Roof of a drone's electronics box, carrying its sensors. Datum: the hub's centre at the box's rim; mm.
- Box corners: (±91, −113), (±150, 55), (±45, 202), wall 2.
- M3 threads in the rim: (0, −106), (±85, −106), (±141.5, 53.5), (±41, 195). The box can differ from the lid by 0.3% in size.
- Lidar, 0.5 kg, 112 across, at (0, 143), 15 above the rim: M3 at ±28 both ways, 4.2 mm locating holes at x ±36.
- Interface box at (8, −45): M3 at ±34, ±32.
- Camera post: screws at (−65, ±16).
- A stiffening plate, 152 × 182 × 1, centred at (0, −7), lies flush under both.
- A 4 mm cable enters at (36, 40) through a grommet for a 16 mm hole in a 1.5 mm panel.
- Drizzle; 30 a year, and sensors may change.

The sensors may change between batches, so the lid is sintered from PA12 and needs no mould.

It is a shallow tray, 15 mm high, with a 3 mm roof and a 7 mm chamfer round the top. A recess 1 mm deep takes the stiffening plate with 0.4 mm of play all round.

Across the outer screws, 283 mm apart, a 0.3% difference is 0.85 mm. The screws therefore pass slots of 3.4 × 4.4 mm that point at the box's middle. Their flanks still centre the lid. Each screw stands in an 11 mm post, with its head sunk on a seat 6 mm above the rim.

The posts go up to the roof's underside, 12 mm above the rim, and are flush with the chamfer outside. If they ended just above the seats, at 7 mm, each 6.5 mm hole for a head would open into the box through a gap about 6 mm wide and 5 mm high, and rain would come in at all seven screws.

Two 3.8 mm pegs, 3 mm high, place the lidar before its screws go in.

Water on the roof must not run down the cable, so the grommet sits on a turret 26 mm across that rises 2.5 mm. Its top is 1.5 mm thick, as the grommet needs.

The part in build123d (millimetres):

```python
"""Lid, drawn at its height on the drone: z is 0 on the ground and 646 at the box's rim."""

import math
from build123d import *

CLEAR = {3: 3.4, 4: 4.5}  # clearance holes, ISO 273
HUB_Z = 487
HUB_GAP = 48
HUB_T = 3
HUB_FLOOR = HUB_Z - HUB_GAP / 2
HUB_UNDER = HUB_FLOOR - HUB_T
HUB_ROOF = HUB_Z + HUB_GAP / 2
HUB_TOP = HUB_ROOF + HUB_T
RANGER_AT = (121, 5)
BAY_FLOOR = 346
FLOOR_T = 3
FLOOR_UNDER = BAY_FLOOR - FLOOR_T
BELLY = (182, 200, 46)
BELLY_WALL = 2.2
BELLY_Z = FLOOR_UNDER - BELLY[2]
BELLY_IN = BELLY_Z + BELLY_WALL
BOX = [(91, -113), (150, 55), (45, 202)]
BOX_R = 9
BOX_WALL = 2
BOX_Z = HUB_TOP + 3
DECK_Z = 573
DECK_T = 2
DECK_TOP = DECK_Z + DECK_T
LID_Z = 646
LID_TOP = 661
LID_T = 3
BOX_IN = BOX_Z + BOX_WALL
LID_SCREWS = [(0, -106)] + [(s * x, y) for x, y in ((85, -106), (141.5, 53.5), (41, 195)) for s in (-1, 1)]
LID_SEAT = LID_Z + 6
LID_COUNTERBORE = 6.5  # DIN 974, M3
BOX_MIDDLE = (BOX[0][1] + BOX[2][1]) / 2
SHRINK_PLAY = 1  # box and lid shrink unlike by up to 0.3%, so the lid's screws pass slots this much longer than wide
LID_PLATE = (152, 182, 1)
LID_PLATE_Y = -7
LID_WAY = (36, 40)  # where the cable enters
LID_GROMMET = (16, 21, 4)  # hole, flange, cable
LID_TURRET = (26, 22, 2.5, 1.5)  # outside, inside, height, top
LIDAR_Y = 143
LIDAR_HOLES = [(x, y) for x in (-28, 28) for y in (-28, 28)]
LIDAR_PEGS = [(-36, 0), (36, 0)]
CAMERA_AT = (-65, 0)
POST_SCREWS = (-16, 16)
UNITS = {
    "Airframe computer": ((-82, 27, BOX_IN), (62, 92, 26), [(-24, -38), (24, 38)]),
    "Converter": ((82, 25, BOX_IN), (58, 74, 24), [(-22, -30), (22, 30)]),
    "Autonomy computer": ((0, -36, DECK_TOP), (116, 112, 46), [(x, y) for x in (-47, 47) for y in (-45, 45)]),
    "Network switch": ((-88, 30, DECK_TOP), (52, 62, 20), [(-19, -24), (19, 24)]),
    "Mesh radio": ((88, 30, DECK_TOP), (48, 62, 18), [(-17, -24), (17, 24)]),
    "Inertial unit": ((0, 135, DECK_TOP), (40, 40, 22), [(-15, -15), (15, 15)]),
    "Interface box": ((8, -45, LID_TOP), (84, 80, 31), [(x, y) for x in (-34, 34) for y in (-32, 32)]),
    "Pump": ((-72, -26, BELLY_IN), (22, 48, 16), [(0, -16), (0, 16)]),
    "Gamma detector": ((32, -48, BELLY_IN), (80, 40, 32), [(-32, -13), (32, 13)]),
    "Rangefinder": ((*RANGER_AT, HUB_UNDER), (18, 26, 28), [(0, -8), (0, 8)]),
}
LOW = (Align.CENTER, Align.CENTER, Align.MIN)


def mirrored(half):
    """The right half of an outline, from -y to +y, closed by its mirror image."""
    return [*half, *[(-p[0], *p[1:]) for p in half[::-1]]]


def posts(d, points, z0, z1, mode=Mode.ADD):
    with Locations(*[(x, y, min(z0, z1)) for x, y in points]):
        Cylinder(d / 2, abs(z1 - z0), align=LOW, mode=mode)


def holes(d, points, z0, z1):
    posts(d, points, z0, z1, Mode.SUBTRACT)


def face_of(corners):
    """A face from corners, each one point or the three points of an arc, joined by straight lines."""
    edges = [Edge.make_three_point_arc(*c) for c in corners if len(c) == 3]
    edges += [Edge.make_line(a[-1], b[0]) for a, b in zip(corners, corners[1:] + corners[:1]) if (a[-1] - b[0]).length > 1e-6]
    face = Face(Wire.combine(edges)[0])
    return face if face.normal_at().Z > 0 else -face


def rounded(points):
    """A polygon of (x, y) or (x, y, corner radius)."""
    corners = []
    for before, here, after in zip(points[-1:] + points[:-1], points, points[1:] + points[:1]):
        p, r = Vector(*here[:2]), here[2] if len(here) > 2 else 0
        a, b = (Vector(*before[:2]) - p).normalized(), (Vector(*after[:2]) - p).normalized()
        half = math.acos(max(-1, min(1, a.dot(b)))) / 2
        corners.append([p + a * r / math.tan(half), p + (a + b).normalized() * (r / math.sin(half) - r), p + b * r / math.tan(half)] if r else [p])
    return face_of(corners)


def unit_holes(*names):
    return [(UNITS[n][0][0] + x, UNITS[n][0][1] + y) for n in names for x, y in UNITS[n][2]]


LID_HOLES = unit_holes("Interface box") + [(x, LIDAR_Y + y) for x, y in LIDAR_HOLES]
POST_HOLES = [(CAMERA_AT[0], CAMERA_AT[1] + y) for y in POST_SCREWS]


def box_outline(inset=0):
    with BuildSketch() as outline:
        add(rounded(mirrored([(*p, BOX_R) for p in BOX])))
        if inset:
            offset(amount=-inset)
    return outline.sketch


def shrink_slots(width, points, z0, z1):
    """Slots that point at the box's middle: their flanks centre a piece, whatever it has shrunk."""
    with BuildSketch(Plane.XY.offset(z0)) as slots:
        with Locations(*[Pos(x, y) * Rot(0, 0, math.degrees(math.atan2(y - BOX_MIDDLE, x))) for x, y in points]):
            SlotOverall(width + SHRINK_PLAY, width)
    extrude(slots.sketch, z1 - z0, mode=Mode.SUBTRACT)


under = LID_TOP - LID_T
with BuildPart() as lid:
    with BuildSketch(Plane.XY.offset(LID_Z)):
        add(box_outline())
    extrude(amount=LID_TOP - LID_Z)
    chamfer(lid.edges().group_by(Axis.Z)[-1], 7)
    with BuildSketch(Plane.XY.offset(LID_Z)):
        add(box_outline(8))
        with Locations(*LID_SCREWS):  # the posts reach the roof, so that no head's hole opens into the box
            Circle(11 / 2, mode=Mode.SUBTRACT)
    extrude(amount=under - LID_Z, mode=Mode.SUBTRACT)
    with BuildSketch(Plane.XY.offset(LID_Z)):
        add(box_outline(2.5))
    extrude(amount=LID_SEAT + 1 - LID_Z, mode=Mode.SUBTRACT)
    posts(11, LID_SCREWS, LID_Z, LID_SEAT + 1)
    with BuildSketch(Plane.XY.offset(LID_TOP)):
        with Locations((0, LID_PLATE_Y)):
            RectangleRounded(LID_PLATE[0] + 0.8, LID_PLATE[1] + 0.8, 5.4)
    extrude(amount=-LID_PLATE[2], mode=Mode.SUBTRACT)
    posts(3.8, [(x, LIDAR_Y + y) for x, y in LIDAR_PEGS], LID_TOP, LID_TOP + 3)
    holes(CLEAR[3], LID_HOLES + POST_HOLES, LID_Z, LID_TOP)
    shrink_slots(CLEAR[3], LID_SCREWS, LID_Z, LID_SEAT)
    holes(LID_COUNTERBORE, LID_SCREWS, LID_SEAT, LID_TOP)
    posts(LID_TURRET[0], [LID_WAY], under, LID_TOP + LID_TURRET[2])
    holes(LID_TURRET[1], [LID_WAY], under, LID_TOP + LID_TURRET[2] - LID_TURRET[3])
    holes(LID_GROMMET[0], [LID_WAY], under, LID_TOP + LID_TURRET[2])

result = lid.part
```
